The lower strap anchor of a toy guitar is a small eye that stands out of the body's tail. Measured inwards from the tail's outer face, the wall is 2 mm thick, with a window 7.8 mm wide and 4.2 mm high that is split at mid-height by the body's seam; behind it is a pocket 15.1 mm wide and 4.2 mm high that ends 9.3 mm in. Outside, a strap ring 2 mm thick snaps on from the side: its two jaws pass over and under the eye, 5.2 mm apart, and their barbs, with tips 2.3 mm apart, enter the eye's hole from both faces. The ring must swing freely and come off at a pull of about 12 N along the strap, so that the strap is no fixed loop, but the eye itself must stay in the body under a 90 N pull. The toy is used indoors, and 100,000 are made a year.

The seam lets me trap the eye when the body closes, with no screw or glue. Inside the wall a foot 14 mm wide bears on about 3 mm of plastic at each side of the window; the neck, 7.6 mm wide, fills the window and stops the eye from rocking.

I choose injection moulded acetal: it is tough, and slippery enough for barbs to slide out of it evenly. The eye is 4 mm thick, so each barb hooks (4 - 2.3) / 2 = 0.85 mm. It is 8 mm across with a 3.6 mm hole. The two sides of the hole leave about 17 mm², so 90 N gives only some 5 MPa.

The hole's centre stands 2.2 mm outside the wall. That keeps the eye short, and a ring 2 mm thick still passes the body with 1.2 mm to spare. The outer edges are rounded by 0.8 mm and those of the hole by 0.3 mm, for the jaws to ride over.

The model, in FreeCAD:

```python
"""Tail eye. The origin is the hole's centre, at the height of the seam; the tail's outer face is at y = -2.2, and the body lies towards -Y."""

import FreeCAD as App
import Part
from FreeCAD import Vector

EYE_D, EYE_HOLE, EYE_T = 8, 3.6, 4
TAIL_STEM = [(7.6, 4.4), (14, 11)]


def circles(shape, radius):
    return [
        e
        for e in shape.Edges
        if isinstance(e.Curve, Part.Circle) and abs(e.Curve.Radius - radius) < 1e-6
    ]


def is_vertical(edge):
    return abs(edge.Vertexes[0].Z - edge.Vertexes[-1].Z) > EYE_T / 2


base = Vector(0, 0, -EYE_T / 2)
ring = Part.makeCylinder(EYE_D / 2, EYE_T, base).cut(
    Part.makeCylinder(EYE_HOLE / 2, EYE_T, base)
)
ring = ring.makeFillet(0.3, circles(ring, EYE_HOLE / 2))
ring = ring.makeFillet(0.8, circles(ring, EYE_D / 2))

start = EYE_HOLE / 2 + 0.9
(neck_width, neck_reach), (foot_width, foot_reach) = TAIL_STEM

outline = [
    (-neck_width / 2, -start),
    (-neck_width / 2, -neck_reach),
    (-foot_width / 2, -neck_reach),
    (-foot_width / 2, -foot_reach),
    (foot_width / 2, -foot_reach),
    (foot_width / 2, -neck_reach),
    (neck_width / 2, -neck_reach),
    (neck_width / 2, -start),
]
points = [Vector(x, y, -EYE_T / 2) for x, y in outline]
piece = Part.Face(Part.makePolygon(points + points[:1])).extrude(Vector(0, 0, EYE_T))
piece = piece.makeFillet(0.28, [e for e in piece.Edges if is_vertical(e)])
piece = piece.makeFillet(0.25, [e for e in piece.Edges if not is_vertical(e)])

result = piece.fuse(ring).removeSplitter()
Part.show(result)
```
